The top edge of an inspection robot's body needs a member along each side, 20 of them a year. Each one fits between two 20 mm corner cubes whose facing sides are 808 mm apart, and each cube offers one M5 screw on the member's axis. From mid-length, a lid is screwed down on top at −391, 22 and 391 mm, and a 3 mm side panel is screwed to the outer face at ±200 mm. On one side of the robot a connector bracket also hangs on the inner face by three M5 screws, at −325, −225 and −125 mm. A hand pushing the tower on the lid can pull up with about 100 N at each lid screw. The users want to move and add fittings later.

Fittings on three faces, some still unknown, call for slots instead of drilled holes. I take 20 × 20 slotted profile in 6063-T6, which matches the cubes and accepts an M5 slot nut anywhere along each face.

The bar is sawn to 808 mm, and its core is tapped M5, 16 mm deep, at both ends for the cube screws. Nothing else is machined, so one bar serves either side of the robot.

The middle lid screw is the worst for bending: 100 N × 808 mm / 4 = 20 N m. With a section modulus of about 710 mm³ that is 28 MPa, low for this alloy. On its own the bar would bow about 2 mm, but the side panel screwed to it stiffens it upright. The slot nuts must slide in before the cubes close the ends. For fittings added later, either a few spare ones go into each slot with them, or the users take M5 nuts that swivel in through the slot's mouth.

CAD program (CadQuery, mm):

```python
"""Long bar."""

import cadquery as cq

BAR, SLOT, LIP, SLOT_DEEP, SLOT_WIDE, SLOT_FLOOR, CORE = 20, 6.2, 1.6, 6.25, 11, 5.3, 4.2
BAR_EDGE, BAR_TAP = 1.5, 16
FRAME_L = 848

length = FRAME_L - 2 * BAR

half, knee = BAR / 2, SLOT_DEEP - (SLOT_WIDE - SLOT_FLOOR) / 2
right = [(SLOT / 2, 0), (SLOT / 2, LIP), (SLOT_WIDE / 2, LIP), (SLOT_WIDE / 2, knee), (SLOT_FLOOR / 2, SLOT_DEEP)]
points = [(-u, deep - half) for u, deep in right] + [(u, deep - half) for u, deep in right[::-1]]
slot = cq.Workplane("XY").polyline(points).close().extrude(length / 2, both=True)

bar = cq.Workplane("XY").box(BAR, BAR, length).edges("|Z").fillet(BAR_EDGE)
for angle in (0, 90, 180, 270):
    bar = bar.cut(slot.rotate((0, 0, 0), (0, 0, 1), angle))

bar = bar.faces(">Z").workplane(origin=(0, 0, 0)).hole(CORE)
for end in (">Z", "<Z"):
    bar = bar.faces(end).workplane(origin=(0, 0, 0)).hole(5, BAR_TAP)

result = bar
```
